A robot car's battery case has a sliding lid over the cells. We need the fixed cover beside it, which hides the wiring and stops the lid. Coordinates are from the middle of the case's length and width, at the level of its side screws: x along the cells, z outward.

The case's end wall is flush at x = 50, and its top is at z = 7.7. Ledges at the same height stand at x = 34.3 to 35.7, from y = ±17.6 outward. Above them the pocket is 40.5 mm wide.

The lid ends at x = 33.1, with a recess for this part about 20 mm wide, narrowing to 10 mm, and 5.6 mm deep. Its top is at z = 16, 29 mm wide, and its sides spread to 37.9 mm at z = 10.4. The two must look like one surface.

Contacts, their guides and wires reach up to z = 13.6. A circuit board's top is at z = −0.3. A 2.2 mm tapping screw comes up through it at x = 37.3, y = 0, to z = 7, and should hold board and cover together. Closing the lid pushes with 10 N at z = 12. 20,000 a year.

One screw must hold two parts, so the cover grows a post that stands on the board. Tightening the screw draws the cover onto the case and clamps the board under the post. If both touched down together, a 1.6 mm board that is 10% too thick would hold the cover 0.16 mm off the case. So the post stops 0.2 mm short of the board, with its foot at z = −0.1: the cover seats first, even over the thick board, and the roof gives until the post clamps the board. As a strip 16.7 mm wide, held at the sides 29 mm apart, the roof takes 192 × 2300 × 5.7 / 29³ = 103 N/mm. That is about 21 N for 0.2 mm, and 37 N for the 0.36 mm over a board 10% too thin, which the screw can pull.

The post is 4.4 mm across at its foot and widens upward with its draft. Once the post is down on the board, the screw goes 7.3 mm into a 1.85 mm pilot, 5.5 mm of it with full thread and the rest its point. The screw holds the foot, so the lid's push bends the post most at its root under the roof, with 10 × 14.5 = 145 N mm. The section modulus there is 10 mm³, so the stress is 14.5 MPa, which ABS takes.

The part is moulded in ABS, with a roof and end wall of 1.6 mm and sides of about 1.4 mm. The roof's underside is at z = 14.4, 0.8 mm above the highest point beneath it. The screw draws it down by 0.2 mm at the post, or 0.36 mm over a thin board. The end wall holds the roof up at x = 48.4, so the roof tilts, and the tip of its tongue in the lid's recess, at x = 27.7, goes down about 20.7 / 11.1 = 1.9 times as far: 0.37 mm, or 0.67 mm over a thin board. That still leaves about 0.1 mm.

The outside follows the lid's section. A flange 40.1 mm wide and 1.2 mm high drops into the pocket with 0.2 mm a side and rests on the ledges, and the end wall stands on the case's. The edge at x = 33.3 carries a tongue that fills the lid's recess. The gap to the lid is 0.2 mm at the flange's foot, and the draft on both parts opens it to about 0.4 mm round the tongue. The tongue goes down with the roof, so its tip lies about 0.4 mm below the lid's top, or 0.7 mm over a thin board, a step that shows.

CAD program (build123d, mm):

```python
"""Battery cap."""

from functools import cache
from math import cos, radians, sin
from build123d import *

CUT, KEEP = Mode.SUBTRACT, Mode.INTERSECT
INNER = 50
BOARD = 1.6
PILOT = 1.8
CASE_HALF = 21.8
CASE_RIM = 10.3
CASE_WALL = 1.6
LID_TOP, LID_FLAT, LID_SEAT, LID_FLANGE, LID_SEAM, TONGUE = 16, 14.5, 7.7, 1.2, 33.3, 5.6
LID_LUG = (7, 1.1)
GUARD_AT = (36.6, 0, -1.9)
GUARD_SCREW = (0.7, 0)
POST_GAP = 0.2  # over the board until the screw is tight; a board 10% too thick takes 0.16 of it


def outline(points, radius=0, plane=Plane.XY):
    """A polygon on a plane; a third number rounds that corner alone."""
    if sum(a[0] * b[1] - a[1] * b[0] for a, b in zip(points, points[1:] + points[:1])) < 0:
        points = points[::-1]
    with BuildSketch(plane) as s:
        Polygon(*[p[:2] for p in points], align=None)
        for x, y, *own in points:
            if r := own[0] if own else radius:
                fillet(s.vertices().sort_by_distance((x, y, 0))[0], r)
    return s.sketch


def discs(z, d, points=((0, 0),), plane=Plane.XY):
    with BuildSketch(plane.offset(z)) as s:
        with Locations(*points):
            Circle(d / 2)
    return s.sketch


def polar(r, angle):
    return r * cos(radians(angle)), r * sin(radians(angle))


def along(at, slope, up, out=0):
    """The point so far up a slope from at, and so far to its left."""
    return tuple(a + u + o for a, u, o in zip(at, polar(up, slope), polar(out, slope + 90)))


def mirrored(half):
    return half + [(-p[0], *p[1:]) for p in half[::-1]]


CASE_INSIDE = CASE_HALF - CASE_WALL
GUARD_BOSS = along(GUARD_AT[:2], 0, *GUARD_SCREW)
LID_HALF = CASE_INSIDE - 0.15


def lid_section(w, x):
    """The lid's outside for w = 0, and the room in it for w = its wall."""
    foot = LID_HALF - LID_LUG[1]
    if w:
        half = [(foot - 1.3, LID_SEAT), (foot - 1.4, CASE_RIM - 0.4), (LID_FLAT - 0.4 * w, LID_TOP - w, 1)]
    else:
        half = [(LID_HALF, LID_SEAT), (LID_HALF, LID_SEAT + LID_FLANGE), (foot, LID_SEAT + LID_FLANGE), (foot, CASE_RIM + 0.1), (LID_FLAT, LID_TOP, 2.5)]
    return outline(mirrored(half), plane=Plane.YZ.offset(x))


def cap_plan(gap):
    """The end cap with its thumb tongue, grown by gap."""
    x = LID_SEAM - gap
    half = [(INNER + 1, CASE_HALF), (x, CASE_HALF), (x, 10 + gap, 3 - gap), (x - TONGUE, 5 + gap, 3 + gap)]
    return outline(half + [(v[0], -v[1], *v[2:]) for v in half[::-1]], plane=Plane.XY.offset(LID_SEAT))


@cache
def lid_room():
    with BuildPart() as p:
        extrude(lid_section(CASE_WALL, -INNER), 2 * INNER)
        extrude(outline(mirrored([(INNER - CASE_WALL, LID_SEAT), (INNER - CASE_WALL - 0.1, LID_TOP)]), plane=Plane.XZ), CASE_HALF, both=True, mode=KEEP)
    return p.part


@cache
def lid_shell():
    """Lid and end cap before they are parted at the seam."""
    with BuildPart() as p:
        extrude(lid_section(0, -INNER), 2 * INNER)
        extrude(outline(mirrored([(INNER, LID_SEAT), (INNER - 0.1, LID_TOP)]), plane=Plane.XZ), CASE_HALF, both=True, mode=KEEP)
        add(lid_room(), mode=CUT)
    return p.part


with BuildPart() as p:
    add(lid_shell())
    extrude(cap_plan(0), LID_TOP, taper=0.6, mode=KEEP)
    # the post for the screw that holds cap and board; the cap seats first, then the roof gives until the post clamps the board
    foot = GUARD_AT[2] + BOARD + POST_GAP
    extrude(discs(foot, 4.4, [GUARD_BOSS]), LID_TOP - CASE_WALL - foot, taper=-0.6)
    extrude(discs(foot, PILOT + 0.05, [GUARD_BOSS]), LID_TOP - CASE_WALL - foot, taper=0.5, mode=CUT)

result = p.part
```
